The foam hull of a small river boat needs a lasting cover underneath, against gravel and concrete ramps; 40 are needed a year. Measure x from the bow and height from the flat of the foam's bottom. In plan the bow has a 294 mm radius. The sides ease in from there to 284 mm half width at x = 640 and run parallel to the stern. The stern notch has a 212 mm radius about x = 1,295 and runs into sides at ±192 mm, with 16 mm corners. In profile the foam is flat from x = 560 to 980. It rises forward on a 1,400 mm radius and aft on 1,500 mm to a 5 degree slope, which ends in two tips of 52 mm radius centred at x = 1,246.8, height 69.8. Cover the middle of each tip to at least 50 degrees above horizontal. Towards the sides of a tip the foam ends lower, cut off at a slant: at about 24 degrees outboard and 44 at the notch. Keep clear a 14 mm drain at x = 624, a 140 mm well at 820 and an M6 screw at 961, all on the centreline.

The hull's bottom curves only fore and aft, so a flat sheet can follow it without stretching. So no forming mould is needed, only a 104 mm tube to bend the stern tips round: I laser-cut the outline and bend the sheet warm. ASA stands sunlight and scraping. At 1.2 mm it strains about 1.1 % round the 52 mm stern tips (0.6 / 52.6), which is why those are formed warm; on the long rockers the strain is under 0.05 %.

The outline follows the hull's plan, notch included, so no foam edge is left bare underneath. At the stern the skin wraps each tip to 57 degrees above horizontal, and its corners there are trimmed at a slant. The holes are 15 mm for the drain, 141 mm for the well and 8 mm for the screw. The first two leave 0.5 mm all round, so a small error in laying the sheet does not cover an edge.

CAD program (build123d, mm):

```python
"""Bottom skin; the flat of the foam's bottom is at z = 117.2."""

from functools import cache
from math import cos, radians, sin, sqrt, tan
from build123d import *

SIDES = (-1, 1)  # port, starboard; the bow is at x = 0
HULL_L = 1300
BOW_R, SIDE_Y, SIDE_X = 294, 284, 640  # a round bow; the sides run parallel from SIDE_X
DECK_Z = 204
BOTTOM_Z, SKIN_T, FLAT = 116, 1.2, (560, 980)  # flat of the bottom
BOW_ROCKER, STERN_ROCKER, STERN_RISE, TIP_R, TIP_END = 1400, 1500, 5, 52, 57
TIP_TRIM = [(23, SIDE_Y), (TIP_END, 242), (TIP_END, 232), (42, 192)]  # angle and y of the skin's corners on a lobe
NOTCH_X, NOTCH_R, NOTCH_Y, NOTCH_CORNER = 1295, 212, 192, 16
KEEL_Z = BOTTOM_Z + SKIN_T
STERN_ANCHOR_X = 961
WELL_X = 820
WELL_D = 140
DRAIN_X = 624
DRAIN_D = 14
FLOAT_END = 1514
DOWN = (Align.CENTER, Align.CENTER, Align.MAX)
Y = Vector(0, 1, 0)
Z = Vector(0, 0, 1)


def polar(r, angle, z=0):
    return Vector(r * cos(radians(angle)), r * sin(radians(angle)), z)


def outline(points, plane=Plane.XZ):
    """A closed outline; a third number rounds that corner."""
    with BuildSketch(plane) as sketch:
        Polygon(*[p[:2] for p in points], align=None)
        for u, v, r in (p for p in points if len(p) == 3):
            fillet(sketch.vertices().sort_by_distance((u, v, 0))[0], r)
    return sketch.sketch


def bore(d, depth):
    Cylinder(d / 2, depth, align=DOWN, mode=Mode.SUBTRACT)


def half_beam(x):
    """Aft of the bow two equal arcs ease the side in."""
    run, drop = (SIDE_X - BOW_R) / 2, (BOW_R - SIDE_Y) / 2
    r = (run * run + drop * drop) / (2 * drop)
    if x < BOW_R + run:
        return BOW_R - r + sqrt(r * r - (x - BOW_R) ** 2)
    return SIDE_Y + r - sqrt(r * r - min(x - SIDE_X, 0) ** 2)


RISE_END = (FLAT[1] + STERN_ROCKER * sin(radians(STERN_RISE)), KEEL_Z + STERN_ROCKER * (1 - cos(radians(STERN_RISE))))
TIP_X = HULL_L - SKIN_T - TIP_R
TIP_Z = RISE_END[1] + (TIP_X - RISE_END[0]) * tan(radians(STERN_RISE)) + TIP_R / cos(radians(STERN_RISE))
BOW_SWEEP = 25  # degrees of the bow's rocker, on past the stem
SKIN_HOLES = [(DRAIN_X, DRAIN_D + 1), (WELL_X, WELL_D + 1), (STERN_ANCHOR_X, 8)]


def keel_line(out, end):
    """The bottom from the bow to the angle end on the stern tips, out from the core."""
    with BuildLine() as line:
        CenterArc((FLAT[0], KEEL_Z + BOW_ROCKER), BOW_ROCKER + out, -90 - BOW_SWEEP, BOW_SWEEP)
        Line((FLAT[0], KEEL_Z - out), (FLAT[1], KEEL_Z - out))
        rise = CenterArc((FLAT[1], KEEL_Z + STERN_ROCKER), STERN_ROCKER + out, -90, STERN_RISE)
        tip = CenterArc((TIP_X, TIP_Z), TIP_R + out, STERN_RISE - 90, end + 90 - STERN_RISE)
        Line(rise @ 1, tip @ 0)
    return line.line, Vector(FLAT[0], KEEL_Z + BOW_ROCKER) + polar(BOW_ROCKER + out, -90 - BOW_SWEEP), tip @ 1


def notch_plan(r, y, corner):
    """A round nose that runs into two parallel sides."""
    knee = NOTCH_X - sqrt(r * r - y * y)
    with BuildSketch() as plan:
        with BuildLine():
            ThreePointArc((knee, -y), (NOTCH_X - r, 0), (knee, y))
            Polyline((knee, y), (FLOAT_END, y), (FLOAT_END, -y), (knee, -y))
        make_face()
        fillet(plan.vertices().group_by(Axis.X)[0], corner)
    return plan.sketch


@cache
def hull_plan():
    mid = (BOW_R + SIDE_X) / 2
    with BuildSketch() as plan:
        with BuildLine():
            ThreePointArc((BOW_R, -BOW_R), (0, 0), (BOW_R, BOW_R))
            for s in SIDES:
                for a, b in ((BOW_R, mid), (mid, SIDE_X)):
                    ThreePointArc(*[(x, s * half_beam(x)) for x in (a, (a + b) / 2, b)])
            Polyline((SIDE_X, SIDE_Y), (HULL_L + 5, SIDE_Y), (HULL_L + 5, -SIDE_Y), (SIDE_X, -SIDE_Y))
        make_face()
        add(notch_plan(NOTCH_R, NOTCH_Y, NOTCH_CORNER), mode=Mode.SUBTRACT)
    return plan.sketch


(inner, a0, a1), (outer, b0, b1) = keel_line(0, TIP_END), keel_line(SKIN_T, TIP_END)
mid = (TIP_TRIM[0][0] + TIP_END) / 2
facing = Plane((TIP_X, 0, TIP_Z), x_dir=Y, z_dir=(cos(radians(mid)), 0, sin(radians(mid))))
corners = [Vector(y, TIP_R * sin(radians(a - mid))) for a, y in TIP_TRIM]
with BuildPart() as skin:
    with BuildSketch(Plane.XZ):
        with BuildLine():
            add([inner, outer])
            Line(a0, b0)
            Line(a1, b1)
        make_face()
    extrude(amount=BOW_R + 10, both=True)
    extrude(hull_plan(), 2 * DECK_Z, dir=Z, mode=Mode.INTERSECT)
    for low, high in ((corners[0], corners[1]), (corners[3], corners[2])):
        low, high = low + (low - high) * 0.1, high + (high - low) * 0.1
        for s in SIDES:
            extrude(outline([(s * low.X, low.Y), (s * high.X, high.Y), (s * low.X, high.Y)], facing), 2 * TIP_R, dir=facing.z_dir, mode=Mode.SUBTRACT)
    for x, d in SKIN_HOLES:
        with Locations((x, 0, KEEL_Z + 1)):
            bore(d, 5)

result = skin.part
```
